Please design the identification plate for a coiled glass column. It lies flat inside the coil, just above the bench, and stays on in the oven at up to 350 °C. It needs 60 x 25 mm clear for permanent marking and should weigh less than 5 g.

Take the coil's axis as origin, with y along the plate's centre line. Two steel strips, 3 mm wide and 0.3 mm thick, hold it. Each comes in under the plate along a radius 21.1° from y, turns up through it at x = ±28.4, y = 73.4 mm, and folds back outward above it. The upper run starts 2.8 mm above the bench and rises outward. The plate hangs loose in these loops and should tip at least 15° for reading.

The frame's feet begin at radius 89 mm, so stay inside that with the strips where I've put them. Fingers handle the plate, and glass is close by. We need 20,000 a year.

Aluminium 5052 keeps the plate light: 71 × 40 × 0.5 mm weighs 3.7 g, where steel would weigh 11 g. It also anodises, which gives a hard coloured surface for laser marking. The colour's life at 350 °C needs a test.

Two 5 mm holes, 56 mm apart and 8.5 mm in from the outer edge, take the strips with about 0.7 mm to spare on each side. The plate tips on that outer edge, and the hole rims meet the strips at about 18°. Below the holes, 71 × 29 mm stays clear for marking.

With the outer edge at y = 81 mm, the rounded corners reach radius 87.5 mm, inside the feet. The 3 mm corner radius and tumbling leave nothing sharp for fingers or glass.

One stroke of a compound die pierces and blanks it. At least 5 mm of metal remains between each hole and the nearest edge.

The model, in build123d:

```python
"""Tag. The origin is the middle of the outer edge, on the underside: y = 81 mm from the coil's axis, 0.3 mm above the bench."""

from build123d import *

TAG_W, TAG_H, TAG_R = 71, 40, 3
TAG_T = 0.5
HOLE_D, HOLE_PITCH, HOLE_EDGE = 5, 56, 8.5

with BuildPart() as tag:
    with BuildSketch():
        RectangleRounded(TAG_W, TAG_H, TAG_R, align=(Align.CENTER, Align.MAX))
        with Locations((-HOLE_PITCH / 2, -HOLE_EDGE), (HOLE_PITCH / 2, -HOLE_EDGE)):
            Circle(HOLE_D / 2, mode=Mode.SUBTRACT)
    extrude(amount=TAG_T)

result = tag.part
```
